One shaft carries a drop-down door along its lower edge. It stays still while the door turns on it. Positions are from the shaft's middle.

- Two fixed brackets, 20 wide, centred at ±120.3, bore 6.0. An M4 set screw in each bears on the shaft.
- Two door leaves, 10 wide, at ±105, bore 6.0, turn through 90 degrees.
- A greased spring-steel band, 24 wide, grips the middle and rubs at every opening; its friction must stay steady for years.
- Four torsion springs surround the shaft, 6.6 inside.
- The shaft must not wander endways. Room ends at ±134.5.

A hand on the open door loads each leaf with 415 N. The area is wiped with 70% ethanol. 600 a year.

Steady friction needs a hard, smooth surface that doesn't rust, so I choose stainless 420, turned from bar, hardened and ground.

The diameter is 5.95, which runs in the 6.0 bores with 0.05 clearance and leaves room inside the springs. Each leaf's load acts 5.3 mm from its bracket's face: 415 x 5.3 / 20.7 = 106 MPa, low for hardened steel.

The shaft is 267 long. A groove near each end, 4 mm in diameter and 0.8 wide, takes a standard E-clip 0.7 thick. The grooves start at 130.5, just 0.2 outside the brackets, so end play is small and the thinned sections lie beyond the bending load.

Chamfers of 0.5 at both ends lead the shaft through band, springs and bores.

The part in CadQuery (millimetres):

```python
"""Hinge shaft."""

import cadquery as cq

SHAFT = 6
SHAFT_R = (SHAFT - 0.05) / 2
LEAF_X = 105
LEAF_W = 10
BRACKET_W = 20
BRACKET_X = LEAF_X + (LEAF_W + BRACKET_W) / 2 + 0.3
CLIP_X = BRACKET_X + BRACKET_W / 2 + 0.2
CLIP_GROOVE = 4
SHAFT_END = CLIP_X + 3

shaft = (
    cq.Workplane("XY")
    .circle(SHAFT_R)
    .extrude(SHAFT_END, both=True)
    .edges("%CIRCLE")
    .chamfer(0.5)
)
for side in (-1, 1):
    groove = (
        cq.Workplane("XY", origin=(0, 0, side * (CLIP_X + 0.4)))
        .circle(SHAFT / 2)
        .circle(CLIP_GROOVE / 2)
        .extrude(0.4, both=True)
    )
    shaft = shaft.cut(groove)

result = shaft
```
